At 2 A, a bimetal strip warms too little by its own resistance to trip a breaker. Design the resistor that heats it.

Lengths are from the strip's fixed end.
- Strip: 5 × 0.6 mm. An insulating sleeve with a 0.2 mm wall covers it from 11.3 to 25.2 mm; beyond that it is bare.
- Output: about 0.75 W at 2 A, spread along the sleeve.
- The current comes from the strip beyond the sleeve and leaves through a 0.5 mm² flex that arrives from below at 12.3 mm.
- The part moves with the strip, whose free end rises about 2.5 mm, and must not tie it to the case.
- A slide starts at 27.7 mm. Case ribs stand 3.5 mm above the strip's middle, and the pole is 15.4 mm wide inside.
- It runs at about 125 °C in normal use, and must survive a short circuit until the arc moves to a separate runner.
- 300,000 breakers a year, three in each.

0.75 W at 2 A means 0.75 / 2² = 0.19 Ω. Copper would need far too much length for that, so I use nichrome wire, oxidised and wound flat to slide over the sleeved strip.

- **Wire:** 1.1 mm in diameter, 0.95 mm². Nine turns hold 162 mm, and 1.1 µΩm × 0.162 m / 0.95 mm² = 0.19 Ω. Wire of half the diameter would need only a quarter of the length, but its section would also be a quarter, and it would stand one sixteenth of the short-circuit energy (I²t).
- **Turns:** flat runs of 5.2 mm joined by half-round ends follow the strip closely. The pitch of 1.5 mm leaves 0.4 mm between the flat runs and 0.3 mm between the slanting ends, so the turns do not short each other.
- **Ends:** the first run lies under the sleeve at 12.3 mm, where the flex is welded. The last lies 0.2 mm closer in, on the bare strip at 25.8 mm, and is welded to it. The strip therefore carries the whole coil, and only the flex leads away.

CAD program (FreeCAD, mm):

```python
"""Heater. Z runs along the strip toward its free end, from 12.3 mm off its fixed end; X points up from the strip's middle, Y across it."""

import FreeCAD as App
import Part
from FreeCAD import Vector

BIMETAL_T = 0.6
SLEEVE_T = 0.2
HEATER_WIRE = 1.1
HEATER_TURNS = 9
HEATER_PITCH = 1.5
HEATER_RUN = 5.2


def wire(d, *curves):
    edges = [curve.toShape() for curve in curves]
    path, first = Part.Wire(edges), edges[0]
    start = first.valueAt(first.FirstParameter)
    along = first.tangentAt(first.FirstParameter)
    profile = Part.Wire([Part.makeCircle(d / 2, start, along)])
    return path.makePipeShell([profile], True, False)


def heater_runs():
    """The middles of the heater's straight runs; the last lies on the bare bimetal and is welded to it."""
    bare, last = (BIMETAL_T + HEATER_WIRE) / 2, 2 * HEATER_TURNS
    return [Vector(-(-1) ** k * (bare + SLEEVE_T * (k < last)), 0, k * HEATER_PITCH / 2) for k in range(last + 1)]


# 0.19 ohm, 0.75 W at 2 A; thick enough to carry a fault until the arc reaches the runner
runs, path = heater_runs(), []
for k, (here, after) in enumerate(zip(runs, runs[1:] + [None])):
    way = Vector(0, (-1) ** k, 0)
    half = way * (HEATER_RUN / 2)
    path.append(Part.LineSegment(here - half, here + half))
    if after is not None:
        # a half circle round to the next run
        top = (here + after) * 0.5 + half + way * ((after - here).Length / 2)
        path.append(Part.Arc(here + half, top, after + half))

result = wire(HEATER_WIRE, *path)
Part.show(result)
```
